The shoulder motor of a robot drives a large gear that lies well beyond the end of its shaft. Distances are from the motor's flange.
- Motor shaft: 35 mm, with a shoulder at 6 mm and its end at 79 mm; 10 mm key within the first 50 mm from the shoulder; M12 thread in the end, 32 mm deep.
- Driven gear: 90 teeth, module 2.5, 20°, from 119 to 141 mm, on centres of 142.5 mm; ratio 3.75.
- A 50 × 80 × 16 mm ball bearing stands at 96 to 112 mm in the housing, and must come out with the motor.
- Between bearing and gear the housing's hole is 68 mm.
- 35 Nm rated, 87 Nm at peak, 3,000 rpm, in both directions.
- Greased teeth. 40 a year.

The ratio fixes 24 teeth, 60 mm on the pitch circle. At peak they pass 87 / 0.03 = 2.9 kN, about 140 MPa at the root, in both directions. I use 16MnCr5, hobbed and case-hardened, for a hard flank on a tough core. The teeth are 24 mm wide, a little more than the driven gear's.

Gear and sleeve are one piece, 136 mm long, because the shaft ends far short of the mesh. The sleeve slides over the shaft with a keyway. An M12 screw, sunk in the toothed end, draws it against the shaft's shoulder.

The 50 mm journal puts the bearing right beside the teeth, so their push doesn't bend the motor's shaft. The collar between them is 53.5 mm, just below the tooth roots, so the hob runs out over it. The tips measure 65 mm and pass the 68 mm hole. Inside, a relief of 44 mm gives the keyway its run-out.

The part in FreeCAD (millimetres):

```python
"""Shoulder pinion. z = 0 is the motor's flange, and the teeth lie toward -z."""

import FreeCAD as App
import Part
from FreeCAD import Vector
from math import acos, cos, degrees, pi, radians, sin, tan

LEAD = 0.8  # lead-in chamfer
CLEARANCE = {3: 3.4, 4: 4.5, 5: 5.5, 6: 6.6, 8: 9, 10: 11, 12: 13.5, 16: 17.5, 20: 22}  # ISO 273
COUNTERBORE = {4: 8, 5: 10, 6: 11, 8: 15, 10: 18, 12: 20, 16: 26}
MODULE = 2.5
PINION_TEETH = 24
BACKLASH = 0.12
GEAR_Z, GEAR_W, PINION_SLEEVE_D, PINION_COLLAR_D, PINION_KEY_L = 22, 24, 49.5, 53.5, 50
PINION_BEARING = (50, 80, 16)
PINION_COLLAR_W = 6
LARGE = {"shaft": 35, "shaft_l": 79, "key": 10}
ADAPTER_H = 50
SPIGOT_H = 5
RING_LEFT = 72
RING_RIGHT = -42


def polar(r, angle):
    return Vector(r * cos(radians(angle)), r * sin(radians(angle)), 0)


def rod(d, z0, z1):
    return Part.makeCylinder(d / 2, abs(z1 - z0), Vector(0, 0, min(z0, z1)))


def taper(d0, d1, z0, z1):
    return Part.makeCone(d0 / 2, d1 / 2, z1 - z0, Vector(0, 0, z0))


def gear_face(teeth, z):
    """Involute spur teeth of 20 degrees, the first on +x."""
    r, angle = MODULE * teeth / 2, radians(20)
    base, root, tip = r * cos(angle), r - 1.25 * MODULE, r + MODULE

    def half_tooth(radius):
        roll = acos(min(1, base / radius))
        return degrees((pi * MODULE / 2 - BACKLASH) / (2 * r) + tan(angle) - angle - tan(roll) + roll)

    foot = max(base, root)

    def flank(hand):
        """The edges of one side of a tooth, from root to tip."""
        edges = []
        if base > root:
            edges.append(Part.makeLine(*[polar(q, hand * half_tooth(q)) for q in (root, base)]))
        edges.append(Part.Arc(*[polar(q, hand * half_tooth(q)) for q in (foot, (foot + tip) / 2, tip)]).toShape())
        return edges

    tooth = flank(-1)
    tooth.append(Part.makeLine(*[polar(tip, hand * half_tooth(tip)) for hand in (-1, 1)]))
    tooth += reversed(flank(1))
    tooth.append(Part.makeLine(polar(root, half_tooth(root)), polar(root, 360 / teeth - half_tooth(root))))
    edges = [edge.rotated(Vector(0, 0, 0), Vector(0, 0, 1), 360 * k / teeth) for k in range(teeth) for edge in tooth]
    return Part.Face(Part.Wire(edges)).translated(Vector(0, 0, z))


def pinion_tip(wall):
    """The z of a pinion's toothed end, from its motor's flange."""
    return GEAR_Z - wall - ADAPTER_H


wall = RING_LEFT - RING_RIGHT  # from the main seat to its motor adapter

tip, mouth, floor = pinion_tip(wall), -SPIGOT_H - 1, -LARGE["shaft_l"] - 1
relief, collar, journal = mouth - PINION_KEY_L, tip + GEAR_W + PINION_COLLAR_W, PINION_BEARING[0]
shoulder = collar + PINION_BEARING[2]

gear = gear_face(PINION_TEETH, tip).extrude(Vector(0, 0, GEAR_W))
gear = gear.multiFuse([
    rod(PINION_COLLAR_D, tip + GEAR_W, collar),
    rod(journal, collar, shoulder),
    taper(journal, PINION_SLEEVE_D, shoulder, shoulder + 1),
    rod(PINION_SLEEVE_D, shoulder + 1, mouth - LEAD),
    taper(PINION_SLEEVE_D, PINION_SLEEVE_D - 2 * LEAD, mouth - LEAD, mouth),
]).removeSplitter()

gear = gear.cut(rod(LARGE["shaft"], floor, mouth))
gear = gear.cut(taper(LARGE["shaft"], LARGE["shaft"] + 2 * LEAD, mouth - LEAD, mouth))
gear = gear.cut(rod(LARGE["shaft"] + 9, relief - 8, relief))  # run-out for the keyway
keyway = Part.makeBox(6.6, LARGE["key"], mouth - relief,
                      Vector(LARGE["shaft"] / 2 - 6.6 / 2, -LARGE["key"] / 2, relief))  # DIN 6885
gear = gear.cut(keyway)
gear = gear.cut(rod(CLEARANCE[12], tip, floor))
gear = gear.cut(rod(COUNTERBORE[12], tip, tip + 13))

result = gear.removeSplitter()
Part.show(result)
```
